A 6 mm encoder lead leaves a motor upright through a flat on its rear shield. We need the piece that holds the lead and its rubber seal there, 20,000 a year.

Heights are from the flat, positions from the lead's axis. The flat is 25 mm across and 12 mm along the motor, with the lead's axis 6.3 mm from its front edge. At that edge the housing stands 0.6 mm above the flat. At the rear edge the flange of the encoder's cap, which is fitted later, stands 0.3 mm above it. It has two M2.5 threads, 9.5 mm to each side. The rubber's foot is 13.2 x 8.8 mm with round ends and 1.5 mm thick; it seals when squeezed to 1.2 mm. Above it the rubber is 8 mm across, up to 5.8 mm, and has to be pressed onto the jacket, with some space to grow upward. Over it a crimp ring, 7.4 mm across and 2 mm long, is fixed to the jacket. People lift the motor by this lead, a pull of 20 N, and the ring must stop it. You have 20 mm of height. It gets as hot as the case, 115 °C, and is hosed.

The rubber must stay squeezed for years at 115 °C. Zinc would creep under that load, so I cast the block in A380. All hollows open downward and taper, so it comes from the die to size and needs only tumbling and paint.

It is 24 by 10.8 mm, with ears 6.6 mm high for the screws and a 13 mm hub up to 10.1 mm. The ears land on the flat, so a recess 1.2 mm deep sets the squeeze of the foot whatever the screws' torque.

The cap's flange lies 5.7 mm behind the lead's axis. A block 11.4 mm long would reach just as far, and paint or the screws' play could hold the cap off its seat. At 10.8 mm it stops 0.3 mm short, of which the play in the screw holes can take 0.1 mm, and a wall of 0.7 mm is left beside the recess.

The bore above narrows from about 8.06 to 7.66 mm. With the jacket inside, that presses the rubber inward, and the excess moves up into the free space. At 8.7 mm the bore ends under a roof 1.4 mm thick. Its hole is 6.2 mm at the narrowest: the jacket passes, but the 7.4 mm crimp ring does not, so a pull on the lead ends in the casting.

CAD program (build123d, mm):

```python
"""Encoder outlet. The solid stands on the flat at z = 0, with the lead's axis as z;
OUTLET_SEAT (the flat), OUTLET_EAR and OUTLET_TOP are heights from the motor's axis."""

import math
from build123d import *

DRAFT_OUT, DRAFT_IN = 1.5, 3  # of the die castings
OUTLET_W = 24
OUTLET_L = 10.8  # ends 0.3 mm short of the cap's flange
OUTLET_EAR = 36
OUTLET_HUB_W = 13
OUTLET_TOP = 39.5
OUTLET_SEAT = 29.4
OUTLET_SCREWS = 19
SIGNAL_D = 6
BUSH_ROOM = (7.9, 8.7)
BUSH_FOOT_T = 1.5
BUSH_SQUEEZE = 0.3
BUSH_FOOT_ROOM = (14, 9.4)
CLEAR = {2: 2.3, 2.5: 2.9, 3: 3.4}
LOW = (Align.CENTER, Align.CENTER, Align.MIN)


def tan(degrees):
    return math.tan(math.radians(degrees))


OUTLET_HOLES = [(i * OUTLET_SCREWS / 2, 0) for i in (-1, 1)]


def half_section(points):
    """The closed outline (radius, z) of a round piece."""
    with BuildSketch(Plane.XZ) as section:
        with BuildLine():
            Polyline(*points, close=True)
        make_face()
    return section.sketch


def outlet_block():
    """The outlet's outside: a hub between two ears."""
    ear, height = OUTLET_EAR - OUTLET_SEAT, OUTLET_TOP - OUTLET_SEAT
    with BuildPart() as outlet:
        with BuildSketch():
            RectangleRounded(OUTLET_W, OUTLET_L, 1.5)
        extrude(amount=ear, taper=DRAFT_OUT)
        with BuildSketch(Plane.XY.offset(ear)):
            RectangleRounded(OUTLET_HUB_W, OUTLET_L - 2 * ear * tan(DRAFT_OUT), 0.8)
        extrude(amount=height - ear, taper=DRAFT_OUT)
    return outlet.part


ear, height, foot = OUTLET_EAR - OUTLET_SEAT, OUTLET_TOP - OUTLET_SEAT, BUSH_FOOT_T - BUSH_SQUEEZE
room, depth = BUSH_ROOM[0] / 2, BUSH_ROOM[1]
with BuildPart() as outlet:
    add(outlet_block())
    with BuildSketch():
        SlotOverall(*BUSH_FOOT_ROOM)
    extrude(amount=foot, taper=DRAFT_IN, mode=Mode.SUBTRACT)
    bore = half_section([(0, foot), (room + 0.08, foot), (room - 0.12, depth), (SIGNAL_D / 2 + 0.2, depth), (SIGNAL_D / 2 + 0.1, height), (0, height)])
    revolve(bore, Axis.Z, mode=Mode.SUBTRACT)
    with Locations(*OUTLET_HOLES):
        Cone(CLEAR[2.5] / 2 + ear * tan(2) - 0.1, CLEAR[2.5] / 2 - 0.1, ear, align=LOW, mode=Mode.SUBTRACT)

result = outlet.part
```
